A flange closes each end of an underwater robot's dry tube, and is drawn out by hand for service. The tube is 110 mm outside and bored to 102 mm for 24 mm, with a 20° lead-in 3 mm long. Outside the flange lies a flat 110 mm cap with six 3.4 mm holes on a 100 mm circle, the first on the horizontal; nuts on the cap's inner face reach out to 39 mm radius. On the inner end of one of the two flanges a 5 mm ring, carrying a 1.2 kg tray, is held by four M3 screws on an 87.6 mm circle, 30° above and below the horizontal. Sea water presses with 0.10 MPa, and a vacuum of 0.04 MPa is held inside. A relief valve in one cap opens outward at 0.01 MPa. Ten are needed a year.

Two joints must seal here: a sliding one in the tube and a flat one under the cap. I turn the flange from 6061-T6 and anodise it against salt water.

The 11 mm collar stops on the tube's end. The spigot is 22 mm long and 101.6 mm across, 0.2 mm clear all round. Two grooves with a 97.1 mm floor take 3 mm O-rings in a 2.45 mm gap, an 18% squeeze. The second ring backs up the first. A 20° taper leads the spigot in.

The face groove is 1.9 mm deep for a 2.5 mm cord, and lies inside the cap's screws. All threads are blind, so none makes a leak path. The 80 mm bore clears the cap's nuts by 1 mm.

The vacuum holds the flange in with 0.04 × π/4 × 102² = 330 N. Should it be lost, the relief valve limits the push outward to 0.01 × π/4 × 102² = 82 N, while the O-rings grip with 145 N or more, so the flange needs no lock. Two notches in the collar, 16 mm wide, take levers for drawing it out.

CAD program (build123d, mm):

```python
"""Flange. The cap lies on z = 0; the spigot points to +z."""

import math
from build123d import *

Z = Vector(0, 0, 1)
BASE = (Align.CENTER, Align.CENTER, Align.MIN)
HANG = (Align.CENTER, Align.CENTER, Align.MAX)
TUBE_D = 110
LEAD_LENGTH, LEAD_ANGLE = 3, 20  # the lead-ins that the O-rings pass, on tube and spigot
LEAD_RISE = LEAD_LENGTH * math.tan(math.radians(LEAD_ANGLE))
SEAT_D = 102
COLLAR, SPIGOT, SPIGOT_D, FLANGE_BORE = 11, 22, SEAT_D - 0.4, 80
RING_GROOVES, GROOVE_W, GROOVE_D = (17, 25), 4, 97.1  # for O-rings 95 x 3, which it stretches by 2%
PRY_W, PRY_DEPTH, PRY_CORNER, PRY_FROM = 16, 2.5, 3, SPIGOT_D / 2 + 0.5  # notches for the levers that draw a flange
FACE_GROOVE_R, FACE_GROOVE_W, FACE_GROOVE_DEPTH = 43.25, 3.3, 1.9  # for an O-ring 84 x 2.5
CAP_SCREW_R = 50
CAP_SCREWS = 6
TRAY_SCREW_R, TRAY_SCREW_ANGLES = 43.8, (30, 150, 210, 330)  # 30° above and below the horizontal, which is x
TAP_DEPTH, TAP_DRILL_DEPTH = 7, 8.5


def circle_of(radius, count, start=0):
    return [Vector(radius, 0).rotate(Axis.Z, start + 360 * k / count) for k in range(count)]


TRAY_SCREWS = [Vector(TRAY_SCREW_R, 0).rotate(Axis.Z, angle) for angle in TRAY_SCREW_ANGLES]

length = COLLAR + SPIGOT
with BuildPart() as flange:
    Cylinder(TUBE_D / 2, COLLAR, align=BASE)
    Cylinder(SPIGOT_D / 2, length - LEAD_LENGTH, align=BASE)
    with Locations((0, 0, length)):
        Cone(SPIGOT_D / 2, SPIGOT_D / 2 - LEAD_RISE, LEAD_LENGTH, align=HANG)
    Cylinder(FLANGE_BORE / 2, length, align=BASE, mode=Mode.SUBTRACT)
    with BuildSketch(Plane.XZ):
        with Locations(*[(GROOVE_D / 2, z) for z in RING_GROOVES]):
            Rectangle(5, GROOVE_W, align=(Align.MIN, Align.CENTER))
        with Locations((FACE_GROOVE_R, 0)):
            Rectangle(FACE_GROOVE_W, 2 * FACE_GROOVE_DEPTH)
    revolve(axis=Axis.Z, mode=Mode.SUBTRACT)
    with BuildSketch(Plane.XY.offset(COLLAR)):
        with PolarLocations(PRY_FROM, 2, 90):
            RectangleRounded(PRY_W, PRY_W, PRY_CORNER, align=(Align.MIN, Align.CENTER))
    extrude(amount=-PRY_DEPTH, mode=Mode.SUBTRACT)
    for spots, z, align, way in ((circle_of(CAP_SCREW_R, CAP_SCREWS), 0, BASE, 1), (TRAY_SCREWS, length, HANG, -1)):
        with Locations(*[spot + Z * z for spot in spots]):
            Cylinder(1.5, TAP_DEPTH, align=align, mode=Mode.SUBTRACT)
            Cylinder(1.25, TAP_DRILL_DEPTH, align=align, mode=Mode.SUBTRACT)

result = flange.part
```
